A powered ankle has a toothed-belt pulley running between a 12 mm side plate and a 10 mm outer bearing plate. Three posts hold the outer plate in position, and they double as end stops for the foot's swing.

The two plates' facing surfaces are 45 mm apart. Both have 12 mm holes on a 42 mm radius about the ankle axis, countersunk for M8 on their far sides. The posts pass through curved windows in the pulley, 18 mm wide, whose ends strike them. The pulley is 33 mm thick.

In the worst case a 181 kg patient presses the foot against its stop with 231 N m. Assume one post takes it all: 5.5 kN. Belt pull also presses the outer plate sideways with up to 2 kN. That plate must stay aligned well enough for a ball bearing. Dry, enclosed space; 240 needed yearly.

The post is a spacer, a locator and a stop in one, so I turn it from C45 bar.

The body is 16 mm in diameter, which leaves 1 mm each side in the pulley's window, and exactly 45 mm between shoulders. Spigots of 11.98 × 4.5 mm at both ends fit the plates' holes and align the outer bearing, so the screws needn't locate anything.

With both ends held, 5.5 kN on the middle would give about 5.5 × 45 / 8 = 31 N m. But only the posts keep the outer plate from turning about the ankle, so its half of the blow returns to the side plate through all three: 2.75 kN / 3 × 22.5 mm adds 21 N m to the struck post. Its end at the side plate takes 52 N m, or 137 MPa in the drilled body; C45 yields above 300 MPa. Each end has an M8 thread 18 mm deep, which leaves the middle 18 mm solid. The 33 mm pulley also strikes the tapped lengths beside it, where the wall is 4 mm. The smallest section is the drilled spigot: at the side plate it takes 2.75 + 0.92 = 3.67 kN, which over 63 mm² is 58 MPa of shear. Belt pull bends each post less: 2,000 / 3 × 22.5 mm = 15 N m. C45 also resists denting by the pulley better than aluminium would.

The part in build123d (millimetres):

```python
"""Ankle post."""

from functools import cache
from math import asin, atan2, cos, dist, pi, sin
from build123d import *

OUTRIGGER_GAP = 45
STOP_POST_D = 16
SPIGOT = (12, 4.5)
STOP_POST_TAP = 18
DOWN = (Align.CENTER, Align.CENTER, Align.MAX)
FLIP = Rot(180, 0, 0)


def course(circles, closed=True, grow=0):
    """Tangents and arcs past circles (x, y, r): r > 0 turns left, r < 0 right, no r is a corner; grow moves it to the right."""
    cs = [(c[0], c[1], (c[2] if len(c) > 2 else 0) + grow) for c in circles]
    pairs = list(zip(cs, cs[1:] + cs[:1] if closed else cs[1:]))
    ways = [atan2(b[1] - a[1], b[0] - a[0]) - asin((b[2] - a[2]) / dist(a[:2], b[:2])) for a, b in pairs]
    on = lambda c, w: (c[0] + c[2] * sin(w), c[1] - c[2] * cos(w), 0)
    edges = []
    for k, ((a, b), w) in enumerate(zip(pairs, ways)):
        edges.append(Edge.make_line(on(a, w), on(b, w)))
        if b[2] and (closed or k < len(pairs) - 1):
            after = ways[(k + 1) % len(ways)]
            turn = (after - w) % (2 * pi) if b[2] > 0 else -((w - after) % (2 * pi))
            edges.append(Edge.make_three_point_arc(on(b, w), on(b, w + turn / 2), on(b, after)))
    return edges


def filled(edges):
    face = Face(Wire(edges))
    return face if face.normal_at().Z > 0 else -face


def around(*circles, grow=0):
    return filled(course(circles, grow=grow))


def corner_circles(corners):
    """Corners (x, y, r) of a polygon, as the circles that round them."""
    circles = []
    for a, p, b in zip(corners[-1:] + corners[:-1], corners, corners[1:] + corners[:1]):
        if len(p) < 3:
            circles.append(p)
            continue
        u, v = (Vector(q[0] - p[0], q[1] - p[1]).normalized() for q in (a, b))
        centre = Vector(p[0], p[1]) + (u + v) * (p[2] / abs(u.cross(v).Z))
        circles.append((centre.X, centre.Y, p[2] if v.cross(u).Z > 0 else -p[2]))
    return circles


def rounded(*corners):
    return around(*corner_circles(list(corners)))


def mirrored(half):
    """The corners of an outline that is symmetric about x."""
    return half + [(x, -y, *r) for x, y, *r in half[::-1]]


def top(z):
    return Pos(0, 0, z)


def holes(on, points, d, depth, sink=0, lead=0):
    """Holes down into the plane on; sink is the size of a countersunk screw, lead a chamfer at the mouth."""
    mouth = 1.12 * sink if sink else d / 2 + lead
    with Locations(*[on * Pos(x, y) for x, y in points]):
        Cylinder(d / 2, depth, align=DOWN, mode=Mode.SUBTRACT)
        if mouth > d / 2:
            Cone(d / 2, mouth, mouth - d / 2, align=DOWN, mode=Mode.SUBTRACT)


def turned(*profile, mode=Mode.ADD):
    """A body of revolution about z from points (r, z)."""
    with BuildSketch(Plane.XZ) as section:
        add(rounded(*profile))
    revolve(section.sketch, Axis.Z, mode=mode)


@cache
def make_ankle_post():
    r, spigot, length = STOP_POST_D / 2, (SPIGOT[0] - 0.02) / 2, OUTRIGGER_GAP / 2 + SPIGOT[1]
    with BuildPart() as piece:
        turned(*mirrored([(0, -length), (spigot - 0.4, -length), (spigot, 0.4 - length), (spigot, -OUTRIGGER_GAP / 2), (r, -OUTRIGGER_GAP / 2)]))
        for end in (top(length), FLIP * top(length)):
            holes(end, [(0, 0)], 8, STOP_POST_TAP)
    return piece.part


result = make_ankle_post()
```
